- Visible floor of the slot through which a robot's laser scanner looks ahead; it also closes the slot's two ends.
- Datum: floor under the middle of the wheel axis; y is negative to the front.
- The slot in the outer shell runs from z 146 to 166 and ends at y −122. It must stay open for 100 to each side.
- The shell is 3 thick and curved. At z 146 its outside is at y −157 in front, and it slopes back as it rises.
- Behind y −121.5 a scanner hood continues the floor.
- A level metal plate with its top at z 100 carries the part, through 3.4 holes at x ±50, y −134.
- A dark half-oval pane, 50 wide, 25 long and 1.5 thick, lies flush in the top, against the rear edge.
- It bears only its own weight and a passing hand.
- Indoors, in view. 50 a year.

The part has to follow a doubly curved shell and stand on two points well below it. Printing in nylon powder makes floor, ends and legs in one piece; paint then matches it to the shell.

The floor is 2.5 mm thick with its top at z 146, level with the slot's lower edge. Its outline keeps 0.5 mm from the shell's inner face, so the shell can be lowered over it.

At each end a 2.5 mm cheek rises to 0.5 mm from the shell's sloping inner face: to just under z 165 at its inner end, and lower farther out. The cheeks start 100.5 mm from the middle, just outside the scanner's opening, and hide what lies behind.

Two 9 mm round legs reach 43.5 mm down to the plate. Each has a 2.3 mm pilot hole, 10 deep, for a thread-forming 2.9 screw from below, so no screw shows.

The recess for the pane is 1.5 deep with 0.3 mm of play. It leaves 1 mm of floor beneath, on which the pane is glued.

CAD program (build123d, mm):

```python
"""Front deck. The floor of the scanner's slot, and the cheeks that close its ends."""

import functools
import math
from bisect import bisect
from build123d import *

SIDES = (1, -1)
UP = Vector(0, 0, 1)
DOWN = Vector(0, 0, -1)
PILOT = {2.9: 2.3, 3.9: 3.1}  # for thread-forming screws
RIM = [
    (76, 189, -210, 210, 174, 145, 174, 258, 0.60, 0.50),
    (100, 188, -208, 209, 173, 143, 173, 257, 0.60, 0.50),
    (132, 182, -202, 203, 167, 144, 167, 246, 0.57, 0.50)]
BODY = [
    RIM[-1],
    (138, 178, -179, 200, 159, 125, 163, 234, 0.59, 0.50),
    (146, 173, -157, 196, 150, 108, 158, 220, 0.62, 0.50),
    (166, 157, -133, 185, 126, 93, 144, 187, 0.68, 0.50),
    (190, 133, -110, 166, 94, 80, 120, 152, 0.70, 0.51),
    (215, 105, -91, 139, 60, 58, 93, 122, 0.68, 0.53),
    (240, 85, -78, 112, 36, 36, 73, 98, 0.62, 0.55),
    (282, 73, -65, 83, 19, 19, 61, 72, 0.57, 0.58),
    (326, 70, -56, 71, 14, 14, 58, 63, 0.55, 0.60),
    (372, 70, -50, 66, 12, 12, 58, 58, 0.55, 0.60),
    (414, 70, -47, 63, 12, 12, 58, 56, 0.55, 0.60),
    (480, 70, -45, 61, 12, 12, 58, 55, 0.55, 0.60),
    (920, 70, -45, 61, 12, 12, 58, 55, 0.55, 0.60)]
CREASE_Z = BODY[0][0]
CREASE_EDGE = (-1.3, 0.35)  # the formed sheet breaks the crease between these heights
WALL = 3
SEAM = 0.5
BELL_Z = 85
BELL_TOP = 240
SLOT_Z, SLOT_H, SLOT_BACK, SLOT_OPEN = 146, 20, -122, 200
EYE_W, EYE_L, EYE_T = 50, 25, 1.5  # the dark window in the front deck
DECK_Z = 97
DECK_T = 3
DECK_TOP = DECK_Z + DECK_T
FRONT_DECK_LEG = (50, -134)
HOOD_T = 2.5


def both(points):
    """The points, and their twins on the other side of the robot."""
    return [(side * p[0], *p[1:]) for side in SIDES for p in points]


def rod(at, way, d, length):
    return Solid.make_cylinder(d / 2, length, Plane(at, z_dir=way))


def slab(x0, x1, y0, y1, z0, z1):
    return Solid.make_box(abs(x1 - x0), abs(y1 - y0), abs(z1 - z0), Plane((min(x0, x1), min(y0, y1), min(z0, z1))))


def outline(z, half, front, rear, fx, fy, rx, ry, front_full, rear_full):
    """A level outline of four flats and four swept corners."""
    def flank(s):
        runs = [[(half - fx, front), (half - fx + front_full * fx, front), (half, front + fy - front_full * fy), (half, front + fy)],
                [(half, front + fy), (half, rear - ry)],
                [(half, rear - ry), (half, rear - ry + rear_full * ry), (half - rx + rear_full * rx, rear), (half - rx, rear)]]
        return [[Vector(s * x, y, z) for x, y in run] for run in runs]
    left, right = flank(1), [run[::-1] for run in flank(-1)[::-1]]
    runs = [[right[-1][-1], left[0][0]], *left, [left[-1][-1], right[0][0]], *right]
    return Wire([Edge.make_line(*run) if len(run) == 2 else Edge.make_bezier(*run) for run in runs])


def inset(row, side, front=None, rear=None):
    half, y0, y1, fx, fy, rx, ry, *fullness = row
    front, rear = side if front is None else front, side if rear is None else rear
    return (half - side, y0 + front, y1 - rear, max(fx - side, 3), max(fy - front, 3), rx - side, ry - rear, *fullness)


def body_row(z):
    """The skin's row at any height, on curves that never overshoot the given rows."""
    rows = RIM if z < CREASE_Z else BODY
    k = min(max(bisect([row[0] for row in rows], z) - 1, 0), len(rows) - 2)
    rates = [[(v - u) / (b[0] - a[0]) for u, v in zip(a, b)] for a, b in zip(rows, rows[1:])]
    slope = lambda i: [2 * p * q / (p + q) if p * q > 0 else 0 for p, q in zip(rates[max(i - 1, 0)], rates[min(i, len(rates) - 1)])]
    h = rows[k + 1][0] - rows[k][0]
    t = (z - rows[k][0]) / h
    return [(1 + 2 * t) * (1 - t) ** 2 * a + t * (1 - t) ** 2 * h * p + t * t * (3 - 2 * t) * b + t * t * (t - 1) * h * q
            for a, b, p, q in zip(rows[k], rows[k + 1], slope(k), slope(k + 1))][1:]


def corner_middle(row, rear):
    """The middle of a row's front or rear corner, the way out there, and how far it moves with the fullness."""
    half, y0, y1, fx, fy, rx, ry, *fullness = row
    y, run = (y1, Vector(rx, ry)) if rear else (-y0, Vector(fx, fy))
    return Vector(half, y) - run * (0.5 - 0.375 * fullness[rear]), Vector(run.Y, run.X).normalized(), run * 0.375


def wall_row(z, wall):
    """The row on which a ball of the wall's thickness rolls inside the skin: at its three flats, and at the middle of its corners."""
    row = body_row(z)
    ball = [(body_row(z + wall * k / 20), wall * math.sqrt(1 - k * k / 400)) for k in range(-20, 21)]
    inner = list(inset(row, *[max(out * (row[i] - near[i]) + reach for near, reach in ball) for i, out in enumerate((1, -1, 1))]))
    for rear in (0, 1):
        middle, out, rate = corner_middle(inner, rear)
        inner[7 + rear] += min((corner_middle(near, rear)[0] - middle).dot(out) - reach for near, reach in ball) / rate.dot(out)
    return inner


@functools.cache
def skin(z0, z1, wall=0.0):
    """The robot's outer shell between two heights, or the room that lies a wall's thickness inside it."""
    def smooth(low, high, crowd=1.0):
        count = min(round((high - low) / 5), 20)
        return Solid.make_loft([outline(z, *wall_row(z, wall)) for z in (low + (high - low) * (k / count) ** crowd for k in range(count + 1))])

    under, over = (CREASE_Z - wall / 3 + rise for rise in CREASE_EDGE)
    if z0 > over:
        return smooth(z0, z1)
    edge = Solid.make_loft([outline(z, *wall_row(z, wall)) for z in (under, over)], ruled=True)
    return (smooth(z0, under) + edge + smooth(over, z1, 1.5)).solid()


def eye_outline(play=0.0):
    with BuildSketch() as eye:
        with Locations((0, SLOT_BACK + 1)):
            Ellipse(EYE_W / 2 + play, EYE_L + 1 + play)
        split(bisect_by=Plane.XZ.offset(-SLOT_BACK), keep=Keep.TOP)
    return eye.sketch


under = SLOT_Z - HOOD_T
with BuildPart() as deck:
    add(slab(-160, 160, -180, SLOT_BACK, under, SLOT_Z))
    add([slab(side * (SLOT_OPEN / 2 + SEAM), side * 160, SLOT_BACK, SLOT_BACK + HOOD_T, under, SLOT_Z + SLOT_H) for side in SIDES])
    add(skin(BELL_Z - 2, BELL_TOP - WALL, WALL + SEAM), mode=Mode.INTERSECT)
    extrude(Pos(0, 0, SLOT_Z) * eye_outline(0.3), amount=EYE_T, dir=DOWN, mode=Mode.SUBTRACT)
    for x, y in both([FRONT_DECK_LEG]):
        add(rod((x, y, DECK_TOP), UP, 9, under - DECK_TOP))
        add(rod((x, y, DECK_TOP), UP, PILOT[2.9], 10), mode=Mode.SUBTRACT)

result = deck.part
```
